The driver board of a waist-worn controller needs a holder on top of a flat deck. The board is 48 × 58 × 1.6 mm with 2 mm corners. From its middle, x forward and y left, its M2.5 holes are at (−20, −25), (−20, 25), (20, −25) and (2, 25), and the deck has matching screw holes. At (15, 0) a screw head of 9.5 mm diameter stands 1.75 mm above the deck. A USB plug 10.6 mm wide and 8.5 mm high enters over the left edge at x = 13.5, just above the board. The other leads leave upward. Three are needed a year, for dry rooms and the knocks of walking.

Four posts, a floor and a thin wall in one light piece suit sintered nylon, which needs no mould for three a year.

The inside is 48.8 × 58.8 mm, 0.4 mm clear of the board all round. With walls of 1.6 mm the tray measures 52 × 62 mm. The posts are 6.4 mm across and hold the board 5 mm above the deck, so the screw head under it has 3.25 mm to spare. A 13 mm hole in the 1.6 mm floor lets that head through. The posts' 2.9 mm holes go right down, so each screw clamps board and tray to the deck at once.

The wall is 12 mm high and ends 5.4 mm above the board. That guards its edge and leaves the top open for the leads. For the USB plug I cut a notch 13 mm wide down to the board's upper face.

The part in CadQuery (millimetres):

```python
"""Electronics tray."""

import cadquery as cq

CLEARANCE = {2: 2.4, 2.5: 2.9, 3: 3.4, 4: 4.5, 6.35: 6.6}
TRAY_X, TRAY_L, TRAY_W, TRAY_H, TRAY_WALL, TRAY_BOSS = -15, 52, 62, 12, 1.6, 5
BOARD_T = 1.6
BOARD_R = 2
BOARD_HOLES = [(-20, -25), (-20, 25), (20, -25), (2, 25)]
MODULE_AT = (13.5, 2)
USB_NOTCH = 13  # down to the board, for a micro-B plug of 10.6 x 8.5

tray = (
    cq.Workplane("XY")
    .box(TRAY_L, TRAY_W, TRAY_H, centered=(True, True, False))
    .edges("|Z")
    .fillet(BOARD_R + 2)
    .faces(">Z")
    .shell(-TRAY_WALL)
)

bosses = cq.Workplane("XY").pushPoints(BOARD_HOLES).circle(3.2).extrude(TRAY_BOSS)
boss_holes = cq.Workplane("XY").pushPoints(BOARD_HOLES).circle(CLEARANCE[2.5] / 2).extrude(TRAY_BOSS)
tray = tray.union(bosses).cut(boss_holes)

# lets the deck's screw head through
screw_access = cq.Workplane("XY").center(-TRAY_X, 0).circle(13 / 2).extrude(TRAY_WALL)
tray = tray.cut(screw_access)

usb_notch = (
    cq.Workplane("XY", origin=(MODULE_AT[0], TRAY_W / 2, TRAY_BOSS + BOARD_T))
    .box(USB_NOTCH, 2 * TRAY_WALL + 1, TRAY_H, centered=(True, True, False))
)
tray = tray.cut(usb_notch)

result = tray
```
